Under each wing of a tilt-rotor drone a motor controller hangs in the airstream, and this cover carries and encloses it. Measured aft from the wing root's leading edge and down from the wing's flat underside, a front cap 49 mm wide and 39 mm deep ends at 4 aft; 7 mm bosses with pilot holes for 2.9 mm tapping screws face down at 13 aft, 33.5 down, and at 135.5 aft, level with the underside; and the controller, 24 mm wide, 48 mm long and 11 mm thick, is centred at 62 aft with its lower face 21 down. The controller weighs 42 g, sees about 3.3 g on landing and needs the air that enters through the cap to pass over it and out; it must come off for service, in dry weather, and 1,000 are needed a year.

The controller's load is small, 0.042 × 9.81 × 3.3 = 1.4 N, so the shape follows air and access. At 1,000 a year a moulded ASA shell of about 1.6 mm pays for its tool, and it can be a single open trough that draws downward.

It starts flush with the cap, 49 mm wide and 39 mm deep, and tapers to a shallow tail at 145 mm. The tail is left open, so air from the cap runs the whole length. Two thin cross ribs, 30 mm apart, carry the controller 21 mm down, so air passes over it and along both its sides. Double-sided tape between it and the ribs keeps it from sliding or lifting, and peels off when the controller is changed.

The two screw points lie at very different depths, so each gets its own well, 6.6 mm wide, with a 1.5 mm floor that bears on the boss. The screw heads sit inside the wells, out of the airstream and off the ground. Removing two screws brings the cover and controller down together.

The model, in build123d:

```python
"""Nacelle fairing. x = 0 is its middle plane; y: aft from the wing root's leading edge; z: up, with the wing's flat underside at z = -5."""

import math
from functools import cache
from build123d import *

DRAFT = 1.5  # moulded faces
LEAN = math.tan(math.radians(DRAFT))
WALL = 1.5  # plastic shells
FLAT_Z = -5
CAP_Y = (-31, 4)
CAP_BACK = (49, -44, 13.5, 12)
FAIRING_ROWS = [(3, 24.5, -44), (35, 24.5, -44), (70, 23, -39), (100, 20, -31), (125, 16, -21), (146, 12, -12)]  # y, half width, bottom
FAIRING_SCREWS = [(13, -38.5), (135.5, FLAT_Z)]
FAIRING_WELL = 6.6
ESC_AT = (62, -26)


def curve(poles):
    """A cubic spline drawn by its control polygon."""
    spans = len(poles) - 3
    return Edge.make_bspline(poles, [0] * 3 + list(range(spans + 1)) + [spans] * 3, 3)


def bar(start, end, d, end_d=None):
    """A round bar between two points, tapered if its ends differ."""
    way = Vector(end) - Vector(start)
    plane = Plane(start, z_dir=way)
    return Solid.make_cone(d / 2, end_d / 2, way.length, plane) if end_d else Solid.make_cylinder(d / 2, way.length, plane)


def faired(rows, count, weights=(1,)):
    """Rows at even steps, on curves that pass through the given ones and never overshoot them."""
    steps = [math.hypot(*(w * (v - u) for w, u, v in zip(weights, a, b))) for a, b in zip(rows, rows[1:])]
    rates = [[(v - u) / h for u, v in zip(a, b)] for a, b, h in zip(rows, rows[1:], steps)]
    slopes = [rates[0], *([2 * p * q / (p + q) if p * q > 0 else 0 for p, q in zip(a, b)] for a, b in zip(rates, rates[1:])), rates[-1]]
    out = []
    for i in range(count):
        s, k = i * sum(steps) / (count - 1), 0
        while k < len(steps) - 1 and s > steps[k]:
            s, k = s - steps[k], k + 1
        t, h = s / steps[k], steps[k]
        out.append([(1 + 2 * t) * (1 - t) ** 2 * a + t * (1 - t) ** 2 * h * p + t * t * (3 - 2 * t) * b + t * t * (t - 1) * h * q for a, b, p, q in zip(rows[k], rows[k + 1], slopes[k], slopes[k + 1])])
    return out


def keel_section(y, half, bottom, less=0):
    """The fairing's section, open to the wing; with less, the room in it."""
    half, low, rim = half - less, bottom + less, FLAT_Z + 2 * bool(less)
    c = min(CAP_BACK[3], 0.45 * (FLAT_Z - bottom)) - 0.6 * less
    side, k = half - (FLAT_Z - low - c) * LEAN, c / 6
    poles = [(half + (rim - FLAT_Z) * LEAN, rim), (side + k * LEAN, low + c + k), (side, low + c), (side - k, low + c - k), (side - c + k, low + k), (side - c, low), (side - c - k, low)]
    keel = curve([(x, y, z) for x, z in poles] + [(-x, y, z) for x, z in poles[::-1]])
    return Face(Wire([keel, Edge.make_line(keel @ 1, keel @ 0)]))


@cache
def fairing_skin():
    with BuildPart() as skin:
        loft([keel_section(*row) for row in faired(FAIRING_ROWS, 10)])
        for y, way in ((CAP_Y[1], 1), (FAIRING_ROWS[-1][0] - 1, -1)):
            split(bisect_by=Plane((0, y, FLAT_Z), z_dir=(0, way, LEAN / 2)))
        for y, z in FAIRING_SCREWS:  # wells for the screws' heads
            add(bar((0, y, z - WALL), (0, y, z - 16), FAIRING_WELL, FAIRING_WELL + 0.7), mode=Mode.SUBTRACT)
            add(bar((0, y, z), (0, y, z - WALL), 3.3, 3.4), mode=Mode.SUBTRACT)
    return skin.part


@cache
def fairing_room():
    y, z = ESC_AT
    with BuildPart() as room:
        loft([keel_section(*row, less=WALL + 0.1) for row in faired(FAIRING_ROWS, 10)])
        with BuildSketch(Plane.XY.offset(z)):  # two ribs that the controller lies on
            with Locations((0, y)), GridLocations(0, 30, 1, 2):
                Rectangle(60, 1.2)
        extrude(amount=-25, taper=-0.7, mode=Mode.SUBTRACT)
        for y, z in FAIRING_SCREWS:
            add(bar((0, y, z), (0, y, z - 16), FAIRING_WELL + 2.4, FAIRING_WELL + 3.2), mode=Mode.SUBTRACT)
    return room.part


with BuildPart() as fairing:
    add(fairing_skin())
    add(fairing_room(), mode=Mode.SUBTRACT)

result = fairing.part
```
